This cover closes an outdoor control console, 50,000 a year, in sun and rain. It sits on a platform of nominally 136 x 100 mm, moulded 0.3 mm smaller all round; positions are from the centreline and the platform's nominal front edge, heights from its top. Between them lies a rubber mat whose 2 mm beads need 0.5 mm of squeeze at the screws and 0.3 mm between them. Its 9 x 7 mm keys come through at ±14, ±29 and ±44, 14 back, and ±8, 77.5 back. A 52 x 20 mm display shows 37 back, under a 58 x 26 x 1 mm window. Screws of 2.9 x 9.5 mm rise through the 2.5 mm floors of ten platform sockets, 6.8 mm wide and 5.5 deep, at (±57, 14), (0, 14), (±34, 37), (0, 57), (±57, 77) and (±20, 90). A stop bar floats above on 5.8 mm posts at ±44, 68.5 and 86.5 back. Their 9 mm washers must stop 6.4 up, and two 7 mm springs push the bar up at ±30, 77.5 back.

ASA keeps its colour and toughness in sunlight, and all features lie along one draw, so it is moulded without slides.

The underside is recessed by 1.5 mm, which gives the 2 mm beads their 0.5 mm of squeeze at the screws; between them the panel bows a little and leaves 0.3 mm. Ten bosses reach 5.5 mm down and bottom in the platform's sockets, so the squeeze doesn't depend on how hard the screws are driven. Their pilot holes are blind, and no screw breaks the top face.

A skirt overlaps the platform's edge by 1 mm. It stiffens the rim and sheds rain past the joint.

Four hollow towers guide the stop bar. Each has a 1.5 mm roof with a 6.4 mm hole, which leaves the post 0.3 mm a side, and the washer stops against the roof's underside. Pegs of 4.8 mm centre the springs. The window lies flush in a recess 1 mm deep.

The model, in build123d:

```python
"""Control panel. Its skirt stiffens the edge and sheds rain past the joint; four hollow towers guide the stop bar.
The platform's top is z = 248, its nominal front edge is y = -64, and back is +Y."""

import math
from build123d import *

SIDES = (1, -1)
DRAFT = 1
CONSOLE_W = 68
CONSOLE_BACK = 36
PODIUM_Y, PODIUM_Z = -64, 248
PANEL_Z, PANEL_SKIRT = 252.5, (2, 1)
PANEL_SCREWS, PANEL_MIDDLE = [(57, -50), (34, -27), (57, 13), (20, 26)], (-50, -7)
MAT_ROOM = 1.5
KEY_X, KEY_Y, KEY_SIZE, WINDOW, WINDOW_Y = (14, 29, 44), -50, (9, 7), (52, 20), -27
BAR_Y = (-5, 32)
BAR_MIDDLE = sum(BAR_Y) / 2
BAR_GUIDES = (44, 9)
BAR_GUIDE_Z = 254.4
BAR_WASHER = (3.2, 9, 0.8)
STOP_KEY = (8, BAR_MIDDLE)
BAR_SPRING_AT = (30, BAR_MIDDLE)
SMALL_PILOT = 2.3
SMALL_BOSS = 6.4


def rod(d, a, b):
    a, b = Vector(a), Vector(b)
    return Solid.make_cylinder(d / 2, (b - a).length, Plane(a, z_dir=b - a))


def cone(d, a, b, draft=DRAFT):
    """A round boss or hole, d across at a, that narrows toward b."""
    a, b = Vector(a), Vector(b)
    return Solid.make_cone(d / 2, d / 2 - (b - a).length * math.tan(math.radians(draft)), (b - a).length, Plane(a, z_dir=b - a))


def pairs(points):
    """Each point and its mirror image."""
    return [(side * p[0], *p[1:]) for p in points for side in SIDES]


def oblong(w, h, x=0, y=0):
    return [(x + w / 2, y - h / 2), (x + w / 2, y + h / 2), (x - w / 2, y + h / 2), (x - w / 2, y - h / 2)]


def outline(points, radius=0, grow=0, z=0, plane=Plane.XY):
    """A sketch: the anticlockwise polygon with round corners, grown all round."""
    points, corners = [Vector(*p, z) for p in points], []
    for k, p in enumerate(points):
        a, b = (p - points[k - 1]).normalized(), (points[(k + 1) % len(points)] - p).normalized()
        out = (a + b).cross(Vector(0, 0, 1)) / (1 + a.dot(b))
        turn, p = math.copysign(1, a.cross(b).Z), p + out * grow
        r = radius[k] if isinstance(radius, list) else radius
        r = max(r + turn * grow, 0.3) if r else 0
        reach = r * math.sqrt(out.length ** 2 - 1)
        corners.append([p - a * reach, p - out * (turn * r * (1 - 1 / out.length)), p + b * reach] if r else [p])
    edges = []
    for corner, following in zip(corners, corners[1:] + corners[:1]):
        edges += [Edge.make_three_point_arc(*corner)] if len(corner) > 1 else []
        edges.append(Edge.make_line(corner[-1], following[0]))
    return plane.location * Face(Wire(edges))


def drafted(points, radius, z0, z1, grow=0, draft=DRAFT, plane=Plane.XY):
    """Two sketches to loft between: the outline at z0, and at z1 drawn in by the draft."""
    return [outline(points, radius, grow, z0, plane), outline(points, radius, grow - abs(z1 - z0) * math.tan(math.radians(draft)), z1, plane)]


def prism(*sizes, **words):
    return Solid.make_loft([face.outer_wire() for face in drafted(*sizes, **words)], ruled=True)


def pin(d, x, y, z0, z1):
    return rod(d, (x, y, z0), (x, y, z1))


def boss(d, x, y, tip, root, draft=DRAFT):
    """An upright boss or drafted hole, d across at its tip."""
    return cone(d, (x, y, tip), (x, y, root), -draft)


def board_holes(at, holes):
    return sorted({(at[0] + side * holes[0], at[1] + way * holes[1]) for side in SIDES for way in SIDES})


def podium_plan():
    return oblong(2 * CONSOLE_W, CONSOLE_BACK - PODIUM_Y, 0, (CONSOLE_BACK + PODIUM_Y) / 2)


def panel_screws():
    return pairs(PANEL_SCREWS) + [(0, y) for y in PANEL_MIDDLE]


def key_places():
    """The row of keys, then the two under the stop bar."""
    return sorted(pairs([(x, KEY_Y) for x in KEY_X])) + pairs([STOP_KEY])


def bar_guides():
    return board_holes((0, BAR_MIDDLE), BAR_GUIDES)


(wall, drop), washer = PANEL_SKIRT, BAR_WASHER[1]
with BuildPart() as part:
    loft(drafted(podium_plan(), 12, PODIUM_Z - drop, PANEL_Z, wall), ruled=True)
    chamfer(part.edges().group_by(Axis.Z)[-1], 1.2)
    loft(drafted(podium_plan(), 12, PODIUM_Z - drop, PODIUM_Z, 0.1), ruled=True, mode=Mode.SUBTRACT)
    extrude(outline(podium_plan(), 12, -3, PODIUM_Z), MAT_ROOM, mode=Mode.SUBTRACT)
    add([boss(SMALL_BOSS, x, y, PODIUM_Z - 5.5, PANEL_Z - 1) for x, y in panel_screws()])
    add([pin(4.8, x, y, PANEL_Z, PANEL_Z + 2) for x, y in pairs([BAR_SPRING_AT])])
    add([boss(washer + 3.6, x, y, BAR_GUIDE_Z + 1.5, PANEL_Z - 1) for x, y in bar_guides()])
    add([hole for x, y in bar_guides() for hole in (boss(washer + 0.8, x, y, BAR_GUIDE_Z, PODIUM_Z), pin(SMALL_BOSS, x, y, BAR_GUIDE_Z, BAR_GUIDE_Z + 2))], mode=Mode.SUBTRACT)
    add([prism(oblong(*KEY_SIZE, x, y), 2.5, PODIUM_Z, PANEL_Z, 0.3, 0) for x, y in key_places()], mode=Mode.SUBTRACT)
    extrude(outline(oblong(*WINDOW, 0, WINDOW_Y), 2, 0, PODIUM_Z), 4, mode=Mode.SUBTRACT)
    extrude(outline(oblong(*WINDOW, 0, WINDOW_Y), 2, 3.1, PANEL_Z), -1, mode=Mode.SUBTRACT)
    add([cone(SMALL_PILOT + 0.05, (x, y, PODIUM_Z - 5.5), (x, y, PANEL_Z - 1.6), 0.7) for x, y in panel_screws()], mode=Mode.SUBTRACT)

result = part.part
```
